Forty thousand of these a year close the screw wells of a chemical valve, four on each, and keep acid fumes off the steel heads. Each well is round, 6.4 mm wide at the mouth and narrowing by 0.6° a side, in a plastic boss 8 mm across. The screw head lies 7.5 mm below the boss's top. The closure is pushed in by thumb, must stay in without glue at up to 40 °C, and has to come out again when the valve is serviced. Liquid splashed on top should run off.

Thumb force and a tapered, moulded hole call for something soft that follows the bore. LDPE gives that and resists the fumes, and a small multi-cavity mould suits 40,000 a year.

The shank is 4 mm long, so it stops well short of the screw head. It tapers with the well and carries one barb ring of 6.55 mm, where the well has narrowed to about 6.35 mm. That 0.2 mm of interference on a single narrow band holds and seals, yet goes in easily.

The shank is hollow with about 1.1 mm of wall, so it can give inward and cools evenly in the mould. A tapered end leads it in.

The 7.5 mm head overlaps the mouth by about half a millimetre all round but stays within the boss. It is domed to 1.3 mm to shed drops.

The part in build123d (millimetres):

```python
"""Plug."""

from build123d import *

GRIP = 0.2
PLUG_D, PLUG_L, PLUG_HEAD, PLUG_RISE = 6.4, 4, 7.5, 1.3


def section(*points):
    """Half section of a round piece, from (diameter, height) or (diameter, height, corner radius)."""
    face = Face(Wire.make_polygon([(d / 2, 0, z) for d, z, *_ in points]))
    for d, z, radius in (point for point in points if len(point) == 3):
        face = face.fillet_2d(radius, face.vertices().sort_by_distance((d / 2, 0, z))[:1])
    return face


with BuildPart() as plug:
    with BuildSketch(Plane.XZ):  # domed head
        with BuildLine():
            Polyline((0, PLUG_RISE), (0, 0), (PLUG_HEAD / 2, 0), (PLUG_HEAD / 2, 0.5))
            TangentArc((0, PLUG_RISE), (PLUG_HEAD / 2, 0.5), tangent=(1, 0))
        make_face()
    revolve()
    # Hollow shank with a barb ring
    revolve(section((PLUG_D - 2.2, 0), (PLUG_D, 0), (PLUG_D - 0.1, 2 - PLUG_L), (PLUG_D - 0.05 + GRIP, 1.6 - PLUG_L),
                    (PLUG_D - 0.05 + GRIP, 1.2 - PLUG_L), (PLUG_D - 0.4, -PLUG_L), (PLUG_D - 2.1, -PLUG_L)))

result = plug.part
```
